Two upright strips frame the shallow drawer at the top of a desk, one at each side, which makes 48 a year. Take the strip's front face, its outer edge and its lower end as datums. It stands on a curved cheek and reaches the desk's top 110 mm higher. The drawer opening begins 50 mm in from the outer edge. The case side, 18 mm thick, lies flush with the outer edge, and its front edge is 13 mm behind the front face. At the lower end a shelf is cut away round the strip to 25 mm behind the face, and the cutter leaves a 5.5 mm radius in that inner corner. The strip is on show among dark brown polished furniture and takes only knocks.

The strip has to hide the raw edge of the case side and close the corner up to the drawer. It is solid walnut, varnished, 50 x 25 mm in section and 110 long. Its section is the same throughout, so it comes off a moulder and is sawn to length.

A rebate at the back, 18 mm wide and 12 deep, fits over the side and leaves a 13 mm lip in front of it. Glue then holds on two faces. The other rear edge has a 6 x 6 mm step, because a square edge would strike the 5.5 mm radius in the shelf's notch and hold the strip off. The outer front edge is rounded to 3 mm against knocks. The edge beside the drawer stays square, so the gap there looks even.

The part in CadQuery (millimetres):

```python
"""Upper strip, lying on its front face at z = 0, with its outer edge at y = 0.

Its length runs along x from the middle, so the lower end is at x = -55 on the right of the desk and at x = 55 on the left.
"""

import cadquery as cq

OUT_X, OPEN_X = 553, 503
LEG_H = 207
BAND = 25
STRIP_W, STRIP_ROUND = OUT_X - OPEN_X, 3
STRIP_T, STRIP_LIP, STRIP_EASE = 25, 13, 6
PANEL_T = 18
DRAWER_H, RAIL_T, LOW_RAIL_T = 162, 23, 11
CASE_Z, TOP_Z = LEG_H + BAND, 1194
LEVELS = [CASE_Z + LOW_RAIL_T + k * (DRAWER_H + RAIL_T) for k in (2, 1, 0)]  # the long drawers run on these
WAIST_Z = LEVELS[0] + DRAWER_H
DESK_Z = WAIST_Z + BAND
OVER = 8  # an open cut runs this far past the edge
CHEEK_R = 283
PIVOT_Z = DESK_Z + 1
CROWN_Z = PIVOT_Z + CHEEK_R


def band(middle, width):
    return middle - width / 2, middle + width / 2


def strip_rebates(length):
    """One takes the side, and one clears the round corners of the notches."""
    run = band(0, length + 2 * OVER)
    return [((*run, -PANEL_T, OVER), STRIP_T - STRIP_LIP), ((*run, -STRIP_W - OVER, STRIP_EASE - STRIP_W), STRIP_EASE)]


length = TOP_Z - CROWN_Z

strip = (
    cq.Workplane("XY", origin=(0, -STRIP_W, 0))
    .box(length, STRIP_W, STRIP_T, centered=(True, False, False))
    .faces("<Z")
    .edges(">Y")
    .fillet(STRIP_ROUND)
)
for (x0, x1, y0, y1), depth in strip_rebates(length):
    rebate = (
        cq.Workplane("XY", origin=(x0, y0, STRIP_T))
        .rect(x1 - x0, y1 - y0, centered=False)
        .extrude(-depth)
    )
    strip = strip.cut(rebate)

result = strip
```
